The electronics box beside the robot's arm is open on its outer side, and needs a lid that comes off sideways and seals to IP65.

Looking at the opening, measure from its lower rear corner, x forward and z up. The box's rim runs (0,0), (114,0), (114,94), (36,94), (0,78), with 2.5 mm corners. M4 inserts are at (26,6), (88,6), (108,88), (38,88) and (6,74). Each sits in a boss that stands 2 mm out from the rim and stops the lid there. Between them a 3 mm sponge gasket, 6 mm wide, is squeezed to 2 mm and pushes back with roughly 0.05 MPa. Expect hose spray, knocks and -20 to 50 °C. Twenty a year.

The lid only has to stay flat enough for the gasket, so it is a plain sheet with no folds, laser-cut to the rim's outline. 5052 aluminium stands up to wet and knocks, and takes paint.

Flatness sets the thickness. The longest gap between screws is 84 mm, along the front edge. The gasket pushes there with 0.05 × 6 = 0.3 N per mm of edge. In 4 mm sheet, counting a strip only 20 mm wide, that bows the edge by about 0.03 mm, small beside the 1 mm by which the sponge is squeezed.

Five 4.5 mm holes clear the M4 screws. The lid lands on the bosses, so the screws can be tightened fully without crushing the gasket. There is no lip or hook, and the lid lifts straight off sideways.

CAD program (build123d, mm):

```python
"""Arm box lid."""

from functools import cache
from build123d import *

ARM_BOX = (-102, 12, -157, -79)
ARM_BOX_HIGH = 96
ARM_BOX_FEET = 2
ARM_LID_T = 4
ARM_LID_SCREWS = [(-76, 8), (-14, 8), (6, 90), (-64, 90), (-96, 76)]
CLEAR = {3: 3.4, 4: 4.5, 5: 5.5, 6: 6.6, 8: 9, 10: 11}
CUT = Mode.SUBTRACT


def level(z):
    """Sketch plane with points (x, y); its normal is +Z."""
    return Plane.XY.offset(z)


def outline(points, plane=Plane.XY):
    """A polygon; a third number rounds that corner."""
    with BuildSketch() as sketch:
        with BuildLine():
            Polyline([p[:2] for p in points], close=True)
        make_face()
        for x, y, r in (p for p in points if len(p) > 2 and p[2]):
            fillet(sketch.vertices().sort_by_distance((x, y, 0))[0], r)
    face = sketch.face()
    return plane * (face if face.normal_at().Z > 0 else -face)


def boss(plane, points, d, depth, mode=Mode.ADD):
    """Round bosses that stand on the plane; a negative depth goes the other way."""
    with BuildSketch(plane) as sketch:
        with Locations(*points):
            Circle(d / 2)
    extrude(sketch.sketch, depth, dir=plane.z_dir, mode=mode)


def drill(plane, points, d, depth):
    """Holes from the plane, against its normal; a negative depth goes with it."""
    boss(plane, points, d, -depth, CUT)


def arm_box_side(inset):
    """The arm box's outline in (x, z), set in by so much."""
    x0, x1, low, top = ARM_BOX[0] + inset, ARM_BOX[1] - inset, ARM_BOX_FEET + inset, ARM_BOX_HIGH - inset
    return outline([(x0, low, 2.5), (x1, low, 2.5), (x1, top, 2.5), (x0 + 36 - 0.8 * inset, top, 2.5), (x0, top - 16 + 0.35 * inset, 2.5)])


@cache
def make_arm_box_lid():
    """Comes off sideways. Drawn lying flat: the brief's z runs along y here, and its lower rear corner is at (-102, 2)."""
    with BuildPart() as part:
        extrude(arm_box_side(0), ARM_LID_T)
        drill(level(0), ARM_LID_SCREWS, CLEAR[4], -ARM_LID_T)
    return part.part


result = make_arm_box_lid()
```
